The plastic hood of our glazing robot sits on a steel tub and has to come off for battery service. Four small brackets, two a side, join the two. Design that bracket; we use 160 a year.

Take the top outer edge of the tub wall as zero. The wall is 8 mm thick, with a 9 mm hole for an M8 x 16 button-head screw 16 mm below the edge, put in from outside. The hood is 3 mm ASA. Its outer face is flush with the wall at the bottom and leans inward by 3.5 degrees, and its lower edge should stay 0.5 mm above the steel.

No screw heads may show on the hood itself. Below, a welded plate starts 32 mm under the edge. Leads run inside, and behind one of the brackets the end of the power pack stands 20 mm in from the wall's outer face, so stay short of that. Expect rain and vibration.

With no screws allowed through the hood, the bracket is glued to it and screwed to the tub. The glued face is 40 mm wide and 30 mm high and leans 3.5 degrees, so the adhesive film is even.

Below the edge the bracket lies against the inside of the wall. It steps outward by 5 mm at the edge, and that step rests on top of the steel. The hood's weight goes through the step and not through the screw, and the hood's lower edge keeps its gap.

The lower leg is 9 mm thick and tapped M8 right through. The screw reaches 8 mm into it, one diameter, which is enough for a light cover. It ends 28 mm below the edge, 4 mm above the welded plate. A common 5 mm fillet along the plate's top edge climbs 1 mm past the end of the leg and would hold a square corner off the wall. So the leg's lower edge on the wall side has a 4 mm chamfer at 45 degrees, which passes 2 mm clear of that weld.

The section is the same all along, so I saw 40 mm lengths from 6061-T6 bar of this profile, then drill, tap and tumble them. Aluminium does not rust under the glue.

The part in FreeCAD (millimetres):

```python
"""Hood lug. Heights count from the floor, so the tub wall's top edge lies at z = 262; y = 0 is the wall's outer face, and the inside is toward -y."""

import math
import FreeCAD as App
import Part
from FreeCAD import Vector

PLATE = 8
TUB_TOP = 262
HOOD_T = 3
HOOD_DRAFT = 3.5
HOOD_SCREW_Z = 246
HOOD_LUG_W = 40
HOOD_LUG_T = 9
HOOD_LUG_BEVEL = 4  # clears the weld on top of the plate below
LEFT = Vector(0, -1, 0)


def tan(angle):
    return math.tan(math.radians(angle))


HOOD_LUG_LINE = [
    (-PLATE - HOOD_LUG_T, HOOD_SCREW_Z - 12),
    (-PLATE - HOOD_LUG_BEVEL, HOOD_SCREW_Z - 12),
    (-PLATE, HOOD_SCREW_Z - 12 + HOOD_LUG_BEVEL),
    (-PLATE, TUB_TOP),
    (-HOOD_T, TUB_TOP),
    (-HOOD_T - 30 * tan(HOOD_DRAFT), TUB_TOP + 30),
    (-PLATE - HOOD_LUG_T, TUB_TOP + 30),
]

points = [Vector(-HOOD_LUG_W / 2, y, z) for y, z in HOOD_LUG_LINE]
profile = Part.Face(Part.makePolygon(points + points[:1]))
lug = profile.extrude(Vector(HOOD_LUG_W, 0, 0))
hole = Part.makeCylinder(4, 3 * PLATE, Vector(0, 0, HOOD_SCREW_Z), LEFT)

result = lug.cut(hole)
Part.show(result)
```
